A safety laser scanner hangs at a robot's front corner, and this part carries it from the robot's deck. In the scanner's frame (origin on its axis at the top face, looking toward -x), the body is 103 long, 107 wide and 38 high, with M5 threads in both sides at x -14 and 30, 19 below the top. The deck's top lies 11 above the origin. Its edge runs at 45 degrees, along x + y = 115, and it has M6 threads at (82, 84) and (100, 68). A base plate lies 15 above the deck, but only where x - y is over 52; the M6 threads are open from above. The scanner's cable rises through a 22 mm hole at (92, -44). Someone may step on the scanner's outer corner with 800 N, 150 from the deck's edge. Two a year, indoors.

The step decides the part: 800 N x 150 mm = 120 N m, all through the section at the deck's edge. Only 15 mm of height is free under the base plate, which covers about a quarter of that section, so I take a tongue 12 mm thick and about 74 mm wide. Its stress is just under 70 MPa, which 6061-T6 bears well. The two M6 screws stand about 37 mm inside the edge and each hold about 1.6 kN.

Tongue and cheeks are milled from one block, so there is no joint in the load path, then powder coated. Two cheeks, 5 mm thick, grip the scanner's sides and take its four M5 screws. Toward the tongue each narrows to a neck 24 mm wide, the most stressed spot of the part. The foot stands 82 mm in front of the neck's middle; if the nearer cheek takes all of these 66 N m, its neck sees about 143 MPa, direct pull included. 6061-T6 yields at 240 MPa or more, so it holds, with less in hand than the tongue.

The gap between the cheeks is 107.2 mm, and its faces are masked from the coat. A gap of 107 mm, the scanner's own width, has no play, and coat on both faces takes about 0.2 mm more, so the scanner wouldn't go in. Slotted shims, 0.2 mm thick, fill the play at the two M5 screws of one cheek, so that the screws don't bend the necks.

The tongue's top leaves 3 mm to the base plate. The M6 heads lie beside that plate, where a key reaches them from above, and are sunk 6 mm, flush with the top. The tongue leaves diagonally toward the deck, and its edge stays well clear of the cable's hole.

CAD program (CadQuery, mm):

```python
"""Near scanner bracket. In the scanner's frame: two cheeks, and a tongue that lies on the nose deck. A foot of 800 N on the scanner's corner gives 70 MPa in the tongue, 74 x 12 at the deck's edge."""

import cadquery as cq

NOSE_Z = (18, 223)
SCANNER = (103, 107, 38)
SCANNER_TOP = 212
SCANNER_SIDE_HOLES = [(-14, -19), (30, -19)]
SCANNER_PLAY = 0.2  # between the cheeks, whose inner faces are masked from the coat; shims fill it
BRACKET_T, BRACKET_CHEEK, BRACKET_SUNK = 12, 5, 6
BRACKET_SCREWS = [(82, 84), (100, 68)]  # in the scanner's frame
CLEAR = {3: 3.4, 4: 4.5, 5: 5.5, 6: 6.6, 8: 9}
COUNTERBORE = {3: 6.5, 4: 8, 5: 10, 6: 11, 8: 15}

inside, under = (SCANNER[1] + SCANNER_PLAY) / 2, NOSE_Z[1] - SCANNER_TOP
half, top, bottom, front, start, end = inside + BRACKET_CHEEK, under + BRACKET_T, 3 - SCANNER[2], -32, 22, 46

tongue = (
    cq.Workplane("XY", origin=(0, 0, under))
    .polyline([(start, -half), (end, -half), (64, -40), (64, -16), (112, 32), (112, 76), (92, 96), (71, 96), (33, half), (start, half)])
    .close()
    .extrude(BRACKET_T)
    .edges("|Z")
    .edges(cq.selectors.BoxSelector((30, -50, under), (120, 100, top)))
    .fillet(9)
)
cheek = (
    cq.Workplane("XZ", origin=(0, -inside, 0))
    .polyline([(front, bottom), (end, bottom), (end, under), (start, under), (start, -3), (front, -3)])
    .close()
    .extrude(BRACKET_CHEEK)
)
bracket = tongue.union(cheek).union(cheek.mirror("XZ"))

bracket = (
    bracket.copyWorkplane(cq.Workplane("XY", origin=(0, 0, top)))
    .pushPoints(BRACKET_SCREWS)
    .cboreHole(CLEAR[6], COUNTERBORE[6], BRACKET_SUNK)
)
bracket = (
    bracket.copyWorkplane(cq.Workplane("XZ", origin=(0, -half, 0)))
    .pushPoints(SCANNER_SIDE_HOLES)
    .hole(CLEAR[5])
)

result = bracket
```
